In a 24 V furniture actuator this screw turns a gear wheel's rotation into 150 mm of push-rod travel. Positions run forward from the front face of its rear bearing.

- Rear bearing, 7201 B (12 x 32 x 10 mm): -10 to 0, takes the push. Ribs start at -11.
- Worm wheel: hub 13.8 mm long, hexagon bore for 17 mm across flats, brings 3.6 N m.
- Front bearing, 6201, same size: 14 to 24, fitted over the front end, takes an accidental pull.
- Greased acetal nut, Tr12x2, friction 0.1: its 30 mm of thread starts at 29.5 with the rod in and at 179.5 with it out, plus 2.5 mm overrun each way. 
- Guide ring: seats on the tip at 240, under an M6x12 screw through its 3 mm floor.

The rod pushes back with 4000 N, and the screw must hold that unpowered. Dry rooms; 60,000 a year.

The screw carries 4000 N and 3.6 N m on a 12 mm diameter, so I make it of C45 steel, cold-headed from wire with a rolled thread. Turning would cut nearly all its 250 mm down from 17 mm hexagon bar.

The hexagon, 17 mm across flats and 14 mm long, drives the wheel and is the shoulder for both bearings. It is 0.2 mm longer than the hub, so the thrust stays off the wheel.

At the thread's 9.5 mm core the push gives 4000 / 71 = 56 MPa. With the rod out, 155 mm stands free. Euler's π² x 210,000 x 400 / 155² = 34 kN would mean 480 MPa, past the 340 MPa yield of normalised C45, so Johnson's formula applies: the screw buckles near 71 x 340 x (1 - 340 / (4 x 480)) = 20 kN, five times the push. The 3.3° lead angle locks above a friction of 0.056.

Both seats are ground to 12.01 mm in one holding, so they share an axis, and the front bearing passes the 12 mm thread before it grips. A 10.7 mm neck gives the thread its run-out.

The model, in CadQuery:

```python
"""Lead screw."""

import math

import cadquery as cq

STROKE = 150
OVERRUN = 2.5  # from each end of the stroke to its hard stop
MOTOR_Z = 49
BEARING = (12, 32, 10)
SEAT_D = 12.01
HEXAGON, HEXAGON_LENGTH = 17, 14  # drives the wheel, and is the shoulder of both bearings
BEARING_Z = MOTOR_Z - HEXAGON_LENGTH / 2
SCREW_D = 12
SCREW_BLANK_D = 10.7
THREAD_START = HEXAGON_LENGTH + BEARING[2] + 2.5
TIP_THREAD = 6
TIP_THREAD_DEPTH = 11
TIP_HOLE_D = 5
TIP_HOLE_DEPTH = 14
RING_RECESS = 2.5
NUT_STOP = BEARING_Z + HEXAGON_LENGTH + BEARING[2]  # the front bearing's inner ring
NUT_Z = NUT_STOP + OVERRUN
NUT_LENGTH = 58.5
SCREW_LENGTH = NUT_Z + NUT_LENGTH + STROKE + OVERRUN + RING_RECESS - BEARING_Z

r, seat, blank, front = SCREW_D / 2, SEAT_D / 2, SCREW_BLANK_D / 2, HEXAGON_LENGTH + BEARING[2]
screw = (
    cq.Workplane("XZ")
    .polyline([(0, -BEARING[2]), (seat - 0.5, -BEARING[2]), (seat, 0.8 - BEARING[2]), (seat, front - 0.8), (blank, front + 0.5),
               (blank, THREAD_START), (r, THREAD_START), (r, SCREW_LENGTH), (0, SCREW_LENGTH)])
    .close()
    .revolve(360, (0, 0), (0, 1))
)
hexagon = cq.Workplane("XY").polygon(6, HEXAGON / math.cos(math.pi / 6)).extrude(HEXAGON_LENGTH)

result = (
    screw.union(hexagon)
    .faces(">Z")
    .workplane(origin=(0, 0, SCREW_LENGTH))
    .cboreHole(TIP_HOLE_D, TIP_THREAD, TIP_THREAD_DEPTH, TIP_HOLE_DEPTH)
)
```
